A robot's body needs a cross wall between batteries and drives. It ties the sides together, props the deck (200 N) and carries two circuit boards. Datum: floor under the axle's middle, x right, y forward, z up.

- Side walls: inner faces x ±133.5, M4 screws from outside at y −57.5, z 120 and 209. A tray's flanges lie along them up to z 106, behind y −49. The walls' own top flanges reach in to x ±115, at z 230.5 to 232, from y −96 to 9.
- Deck: underside z 232, M4 screws from above at x ±92, y −57.5.
- Floor: underside z 61.5, with M4 nuts at x ±80, y −36.
- Rear board, back at y −54, M3 at (x, z): (−104, 148/178), (±34.75, 148/196), (69.5, 148/196), (−69.5, 196).
- Front board, back at y −39.5, M3 at (±78, 138/214), (0, 150), (22, 214).
- Cables: 20 mm grommets at x ±108, z 201.

Indoors, 40 a year.

The boards' backs are 14.5 mm apart. A 1.5 mm sheet with its rear face at y −47.5 leaves room for ordinary standoffs on both sides, 8 mm behind measured from its front face and 8 mm ahead from its rear face, each pressed through a 4.2 mm hole.

I cut it from 5052 on the laser, bend four 20 mm flanges and powder coat it. The top and side flanges turn back to meet the screws at y −57.5. The bottom one turns forward, because it has to lie under the floor. The side flanges start at z 108, 2 mm above the tray's.

Deck and wall screws go into clinch nuts in the flanges, since nobody can hold a loose nut in there once the body is closed. The floor has its own nuts, so that flange has plain 4.5 mm holes. The deck's 200 N over a 210 mm wide sheet is under 1 MPa. So thin a sheet would buckle long before it crushed. Taken as a strip 172 mm tall, hinged at top and bottom and free at its sides, with E = 70 GPa and I = 210 × 1.5³ / 12 = 59 mm⁴, it buckles at π²EI/L² = 1.4 kN, about seven times the load.

The model, in CadQuery:

```python
"""Bulkhead."""

import cadquery as cq

SIDES = (1, -1)  # right, left
SHEET = 1.5
PLATE = 3
BEND_R = 1.5
FLANGE, FLANGE_HOLE = 20, 11.5  # a flange's width, and its screw line from the outer face
CLEAR = {3: 3.4, 4: 4.5}
CLINCH_HOLE = {3: 4.2, 4: 5.4}
GROMMET_HOLE = 20
HALF_W, BELLY, DECK_TOP = 135, 60, 235
INNER_W, DECK_UNDER = HALF_W - SHEET, DECK_TOP - PLATE
BULKHEAD_Y, BULKHEAD_FLANGE_X, BULKHEAD_FLANGE_Z = -47.5, 105, (108, 222)
LANE = 66.5
BATTERY_PITCH = LANE + PLATE
RIB_X = [s * BATTERY_PITCH / 2 for s in SIDES]
BOARDS = {
    "Contact board": [(-104, -24), (-104, 6)] + [(x, y) for x in (*RIB_X, BATTERY_PITCH) for y in (-24, 24)] + [(-BATTERY_PITCH, 24)],
    "Power board": [(s * 78, y) for s in SIDES for y in (-38, 38)] + [(0, -26), (-22, 38)],
}
CONTACT_Z, POWER_Z = 172, 176

zone, (z0, z1), front = BEND_R + SHEET, BULKHEAD_FLANGE_Z, BULKHEAD_Y + SHEET
rear_edge, front_edge = front - FLANGE, BULKHEAD_Y + FLANGE

BULKHEAD_SCREWS = [(front - FLANGE_HOLE, z) for z in (120, 209)]
DECK_SCREWS = [(s * 92, front - FLANGE_HOLE) for s in SIDES]
FLOOR_SCREWS = [(s * 80, BULKHEAD_Y + FLANGE_HOLE) for s in SIDES]
GROMMETS = [(s * 108, 201) for s in SIDES]
# the power board faces forward, so its x runs to the left
board_holes = [(x, CONTACT_Z + y) for x, y in BOARDS["Contact board"]] + [(-x, POWER_Z + y) for x, y in BOARDS["Power board"]]

# the sheet with its deck flange and floor flange
bulkhead = (
    cq.Workplane("YZ")
    .moveTo(rear_edge, DECK_UNDER)
    .lineTo(front - zone, DECK_UNDER)
    .tangentArcPoint((front, DECK_UNDER - zone), relative=False)
    .lineTo(front, BELLY + zone)
    .tangentArcPoint((BULKHEAD_Y + zone, BELLY + SHEET), relative=False)
    .lineTo(front_edge, BELLY + SHEET)
    .lineTo(front_edge, BELLY)
    .lineTo(BULKHEAD_Y + zone, BELLY)
    .tangentArcPoint((BULKHEAD_Y, BELLY + zone), relative=False)
    .lineTo(BULKHEAD_Y, DECK_UNDER - zone)
    .tangentArcPoint((front - zone, DECK_UNDER - SHEET), relative=False)
    .lineTo(rear_edge, DECK_UNDER - SHEET)
    .close()
    .extrude(BULKHEAD_FLANGE_X, both=True)
)

# the wider sheet between the walls
web = cq.Workplane("XY", origin=(0, BULKHEAD_Y, BELLY + zone)).box(
    2 * (INNER_W - zone), SHEET, z1 - BELLY - zone, centered=(True, False, False)
)

# the wall flanges
walls = (
    cq.Workplane("XY", origin=(0, 0, z0))
    .moveTo(-INNER_W, rear_edge)
    .lineTo(-INNER_W, front - zone)
    .tangentArcPoint((zone - INNER_W, front), relative=False)
    .lineTo(INNER_W - zone, front)
    .tangentArcPoint((INNER_W, front - zone), relative=False)
    .lineTo(INNER_W, rear_edge)
    .lineTo(INNER_W - SHEET, rear_edge)
    .lineTo(INNER_W - SHEET, front - zone)
    .tangentArcPoint((INNER_W - zone, BULKHEAD_Y), relative=False)
    .lineTo(zone - INNER_W, BULKHEAD_Y)
    .tangentArcPoint((SHEET - INNER_W, front - zone), relative=False)
    .lineTo(SHEET - INNER_W, rear_edge)
    .close()
    .extrude(z1 - z0)
)
bulkhead = bulkhead.union(web).union(walls)

# screw holes in the flanges
bulkhead = bulkhead.cut(
    cq.Workplane("YZ").pushPoints(BULKHEAD_SCREWS).circle(CLINCH_HOLE[4] / 2).extrude(HALF_W, both=True)
)
bulkhead = bulkhead.cut(
    cq.Workplane("XY", origin=(0, 0, DECK_UNDER)).pushPoints(DECK_SCREWS).circle(CLINCH_HOLE[4] / 2).extrude(2 * SHEET, both=True)
)
bulkhead = bulkhead.cut(
    cq.Workplane("XY", origin=(0, 0, BELLY)).pushPoints(FLOOR_SCREWS).circle(CLEAR[4] / 2).extrude(2 * SHEET, both=True)
)

# board standoffs and grommets in the sheet
sheet_plane = cq.Workplane("XZ", origin=(0, front, 0))
bulkhead = bulkhead.cut(sheet_plane.pushPoints(board_holes).circle(CLINCH_HOLE[3] / 2).extrude(2 * SHEET, both=True))
bulkhead = bulkhead.cut(sheet_plane.pushPoints(GROMMETS).circle(GROMMET_HOLE / 2).extrude(2 * SHEET, both=True))

result = bulkhead
```
